Keep dust and dew out of a control box on a desert rover, between its printed nylon rim and a flat 2 mm aluminium lid that is opened now and then to change fuses. The box is 110 mm wide with an opening of 120 × 105 mm, so its long walls are 2.5 mm thick. At each end the rim is 3.5 mm wide and stops at a ledge 2 mm higher, on which the lid is screwed down. Two are needed a year.

The ledges stop the lid 2 mm above the rim, so the seal's squeeze depends on its thickness and not on how hard the screws are turned. I choose 3 mm closed-cell EPDM foam: pressed to 2 mm it is squeezed by a third, enough to follow a printed surface without bowing the lid. Closed cells do not soak up dew.

It is one ring, cut from sheet by laser with no die, so there are no joints to leak at the corners. Outside it measures 126.6 × 110 mm, which leaves 0.2 mm to the ledge at each end. The opening is 120 × 104 mm. That makes the long sides 3 mm wide on a 2.5 mm wall; they overhang inward by 0.5 mm, so a strip glued that much too far out still covers the wall. It is glued to the rim, so it stays put when the lid comes off.

The model, in build123d:

```python
"""Box gasket. Drawn at its free thickness; the lid squeezes it by a third"""

from build123d import *

BOX = (140, 110, 54)
BOX_WALL = 2.5
BOX_END = 10
BOX_LEDGE = 6.5
GASKET = 3
BOX_ROOM = (BOX[0] - 2 * BOX_END, BOX[1] - 2 * BOX_WALL)

with BuildPart() as gasket:
    with BuildSketch():
        RectangleRounded(BOX[0] - 2 * BOX_LEDGE - 0.4, BOX[1], 2)
        RectangleRounded(BOX_ROOM[0], BOX[1] - 2 * GASKET, 2, mode=Mode.SUBTRACT)
    extrude(amount=GASKET)

result = gasket.part
```
